Two of these, face to face, tie a corrugated conduit to the socket on a laser head: they must take its pull, yet let it swivel so that the fibre inside isn't twisted. Heights start at the underside of the socket's rim, which is 112 mm across and 8 mm high; below it the socket is 108 mm across. The conduit is 100 mm over its ribs. The groove to be used is 6 mm deep, with its middle 21 mm up, and the ribs repeat every 28 mm. The pair must come off with hand tools, in air full of metal powder. With two per robot, we need 80 a year.

Both halves are the same part turned round, so there is one print file and one spare. Printing them in PA12 needs no tool.

The half ring is 36 mm high with a radius of 59 mm. Near its foot a groove 8.6 mm high closes over the socket's 8 mm rim. Higher up, a tapered lip reaches in to radius 45.2 mm. That is 4.8 mm into the conduit's groove and 1.2 mm short of its floor: the lip's flanks take the pull, but nothing pinches the conduit. The bore elsewhere is 100.6 mm, which leaves 0.3 mm all round for swivelling.

Ears 16 mm thick carry M6 bolts at ±64 mm, outside the ring, with flats for washers. The bolts close the halves on each other and round the rim, not on the conduit.

The model, in FreeCAD:

```python
"""Clamp half."""

import FreeCAD as App
import Part
from FreeCAD import Vector

CLEAR = {3: 3.4, 4: 4.5, 5: 5.5, 6: 6.6, 8: 9, 10: 11, 12: 13.5, 16: 17.5}
CONDUIT_D = 100
CLAMP_Z = 94
CLAMP_GROOVE = 117
GLIDE_PLAY = 0.3
CLAMP_H = 36
CLAMP_SCREW_X = 64


def make_clamp_half():
    """Its lip lies in a groove of the conduit: it takes the pull, and lets the conduit swivel.

    Here z = 0 is the clamp's foot, 2 mm below the underside of the socket's rim.
    CLAMP_Z and CLAMP_GROOVE are the heights of that foot and of the groove over the socket's seat on the head.
    """
    r, lip, bore = CONDUIT_D / 2, CLAMP_GROOVE - CLAMP_Z, CONDUIT_D / 2 + GLIDE_PLAY

    # Half ring on the -y side, with its top edges chamfered in the profile
    profile = [
        (r + 4.3, 0), (r + 9, 0),
        (r + 9, CLAMP_H - 2), (r + 7, CLAMP_H),
        (bore + 1, CLAMP_H), (bore, CLAMP_H - 1),
        (bore, lip + 4.6), (r - 4.8, lip + 0.5), (r - 4.8, lip - 0.5), (bore, lip - 4.6),
        (bore, 10.3), (r + 6, 10.3), (r + 6, 1.7), (r + 4.3, 1.7),
    ]
    points = [Vector(x, 0, z) for x, z in profile]
    face = Part.Face(Part.makePolygon(points + points[:1]))
    half = face.revolve(Vector(0, 0, 0), Vector(0, 0, -1), 180)

    # Shallow round pockets in the outside, 1.5 deep
    pockets = []
    for a in (-20, 0, 20):
        pocket = Part.makeCylinder(7 / 2, 1.5 + 1, Vector(0, -r - 10, CLAMP_H - 10), Vector(0, 1, 0))
        pockets.append(pocket.rotated(Vector(0, 0, 0), Vector(0, 0, 1), a))
    half = half.cut(pockets)

    # Screw ears
    ears = []
    for side in (1, -1):
        x0, x1 = sorted((side * (r + 6.5), side * 74))
        ear = Part.makeBox(x1 - x0, 16, CLAMP_H - 4, Vector(x0, -16, 2))
        ears.append(ear.makeFillet(5, [e for e in ear.Edges if e.BoundBox.YLength > 1]))
    half = half.fuse(ears).removeSplitter()

    # Screw holes, and room for the screw heads
    holes = []
    for side in (1, -1):
        x = side * CLAMP_SCREW_X
        holes.append(Part.makeCylinder(CLEAR[6] / 2, 17, Vector(x, 0.5, CLAMP_H / 2), Vector(0, -1, 0)))
        holes.append(Part.makeCylinder(13 / 2, 60 - 16, Vector(x, -16, CLAMP_H / 2), Vector(0, -1, 0)))
    for hole in holes:
        half = half.cut(hole)
    return half.removeSplitter()


result = make_clamp_half()
Part.show(result)
```
